Behind each RF input jack of a 3 kW matching unit, a small board measures current and voltage. It needs a screened chamber, which also backs up the jack.

Datum: the rear face of the 2 mm front panel, on the jack's axis.

- The jack's 14 mm insulator reaches 3 mm behind the datum. Its 30 mm square flange has four M3 clearance holes on a 23 mm square, repeated in the panel.
- The board, 44 mm square, closes the chamber 22 mm behind the datum. Its 3.2 mm holes form a 35 mm square. A transformer, 16 mm across and 6 mm high, faces the panel.
- A 7 mm conductor on the axis carries up to 1.1 kV peak.
- A cable may knock the jack sideways with 200 N, 33 mm in front of the panel.
- Sheet metal lies 24 mm from the axis above, below and on one side.
- Clean-room air; nothing may flake.
- Quantity: 600 a year.

The chamber must keep stray RF off the board and give the jack's screws something firmer than 2 mm sheet. A can milled from solid 6061 does both, with no seams. Its conversion coat conducts, so panel and can share one earth.

The outside is 44 mm square, like the board, which leaves 2 mm to the sheet metal. A 38 mm round bore, 17 mm deep, clears the transformer and leaves 15.5 mm between the conductor and the can's sides. The sides are 3 mm at their thinnest. The corners stay solid and hold four M3 threads, 9 mm deep, on the board's 35 mm square.

The floor is 5 mm thick, with a 14.5 mm hole for the insulator and four M3 threads for the jack. A knock tilts the flange about its edge, 26.5 mm from the far screws: 200 × 33 / (2 × 26.5) = 125 N each. Five millimetres of M3 thread in aluminium holds that easily.

The part in FreeCAD (millimetres):

```python
"""Detector housing."""

import FreeCAD as App
import Part
from FreeCAD import Vector

M3_DEPTH = 9
JACK_PITCH = 23
JACK_HOLE = 14.5
DETECTOR = 44
DETECTOR_DEPTH = 22
DETECTOR_FLOOR = 5
DETECTOR_BORE = 38
DETECTOR_PITCH = 35


def square(pitch):
    return [(x * pitch / 2, y * pitch / 2) for x in (-1, 1) for y in (-1, 1)]


def bore(shape, diameter, bottom, top, at=((0, 0),)):
    for x, y in at:
        shape = shape.cut(Part.makeCylinder(diameter / 2, top - bottom, Vector(x, y, bottom)))
    return shape


housing = Part.makeBox(DETECTOR, DETECTOR, DETECTOR_DEPTH, Vector(-DETECTOR / 2, -DETECTOR / 2, 0))
housing = housing.makeFillet(3, [e for e in housing.Edges if e.BoundBox.ZLength > DETECTOR_DEPTH / 2])
housing = bore(housing, DETECTOR_BORE, DETECTOR_FLOOR, DETECTOR_DEPTH)
housing = bore(housing, JACK_HOLE, 0, DETECTOR_FLOOR)
housing = bore(housing, 3, 0, DETECTOR_FLOOR, square(JACK_PITCH))
housing = bore(housing, 3, DETECTOR_DEPTH - M3_DEPTH, DETECTOR_DEPTH, square(DETECTOR_PITCH))

result = housing
Part.show(result)
```
